Design the lever that returns the left side of a robot vacuum's bumper and reports a hit. Origin: the pivot post's axis, at its shoulder; x forward, y left, z up.

- Post: tapers from 5.75 mm at the shoulder to 5.4 mm at z = 16.8, where a washer closes it.
- Bumper: a flat pad facing rearward at x = 24.5, y from -24 to -15, up to z = 17.6. It moves back 4 mm, then the bumper meets its own stop. The bumper's guide tab lies round the post's 7 mm foot in a slot 7.3 mm wide, with its top at z = -0.2; the lever must keep it from lifting.
- Return spring: 6 mm outside, 5.2 mm inside, lying along x at y = -31, z = 15.1. Its fixed end is at x = -31.7. It gives 1 N at 24.7 mm and 0.15 N more per millimetre.
- Switch: its plunger points to +y at x = -16.5, z = 15.1. It must be held in to y = -2.5 at rest and be free, at y = -1.3, well before full travel.

It works dry, in house dust, for thousands of hits. We need 100,000 a year.

Three contacts round one pivot make this a flat lever with three ends. Acetal suits it: it slides on the plastic post without grease, and injection moulding gives all contacts in one shot.

The plate is 3 mm thick, centred on the spring and plunger. A nose of 2.5 mm radius sits 18 mm to the side of the pivot and slides on the bumper's pad. The spring seat is 31 mm out, with a spigot of 3.6 x 3 mm inside the coil. So 1 N of spring pushes the bumper with 31 / 18 = 1.7 N.

Full travel swings the arm 11.4°. The straight tail, 5 mm wide, frees the plunger after about 1.4 mm of bumper travel. The spring then still has some 4 mm to go and ends at 1.9 N.

A hub 10 mm across runs down to the shoulder, which gives 16.6 mm of bearing length against tilting. Its lower end, 9.7 mm across, overlaps the slot of the bumper's tab by 1.2 mm on each side and so keeps the bumper down. Its bore tapers with the post and keeps 0.25 mm of play throughout. A window opens the middle of the plate.

The part in OpenSCAD (millimetres):

```openscad
// Left bumper arm. X and Y start at the pivot's axis, but Z starts at the floor: the post's shoulder is at z = 17.4.

$fn = 96;

WALL = 2.0;
DRAFT = 0.6;
LEAD_IN = 0.3;
STRIP_Z = 15.2;
PIVOT_D = 5.8;
LEVER_Z = 31;
LEVER_T = 3;
// from the pivot: centre of the nose, middle of the spring seat, and x of the centre of the tail's round end
LEVER_NOSE = [22, -18];
LEVER_SEAT = [-7, -31];
LEVER_TAIL = -18.5;

eps = 0.01;

module oblong(x0, x1, y0, y1, r = 0) {
    offset(r = r) offset(delta = -r)
        translate([x0, y0]) square([x1 - x0, y1 - y0]);
}

// The outline of a belt laid round circles [x, y, r].
module belt(circles) {
    hull()
        for (c = circles)
            translate([c[0], c[1]]) circle(r = c[2]);
}

module slot(a, b, width) {
    belt([[a[0], a[1], width / 2], [b[0], b[1], width / 2]]);
}

// A disc at z0, drawn to z1 and narrowing by the draft.
module prism(d, z0, z1, draft = DRAFT) {
    h = abs(z1 - z0);
    translate([0, 0, z0])
        mirror([0, 0, z1 > z0 ? 0 : 1])
            cylinder(h = h, d1 = d, d2 = d - 2 * h * tan(draft));
}

// The chamfer at the mouth of a hole, which leads up from z.
module lead_in(d, z) {
    prism(d + 2 * LEAD_IN + 2 * eps, z - eps, z + LEAD_IN + 0.1, 45);
}

module lever() {
    x = LEVER_SEAT[0];
    y = LEVER_SEAT[1];
    peg_r = 0.6;
    difference() {
        union() {
            belt([[0, 0, 5.5], [x + 3, y - 1.5, 3], [LEVER_NOSE[0], LEVER_NOSE[1], 2.5]]);
            oblong(x, x + 4, y - 4, y + 4);
            slot([0, 0], [LEVER_TAIL, 0], 5);
            // the spring's peg, rounded at its root too, and the flat that ties it to the seat
            oblong(x - 4, x, y - 1.8, y + 1.8, peg_r);
            oblong(x - 1, x + 1, y - 1.8 + peg_r, y + 1.8 - peg_r);
        }
        belt([[2, -10, 2], [0.5, -24, 2], [12, -17.5, 2]]);
    }
}

module left_bumper_arm() {
    difference() {
        union() {
            translate([0, 0, LEVER_Z]) linear_extrude(LEVER_T) lever();
            prism(10, LEVER_Z + eps, STRIP_Z + WALL + 0.2);
        }
        prism(PIVOT_D + 0.25, STRIP_Z, LEVER_Z + LEVER_T + eps);
        lead_in(PIVOT_D + 0.2, STRIP_Z + WALL + 0.2);
    }
}

left_bumper_arm();
```
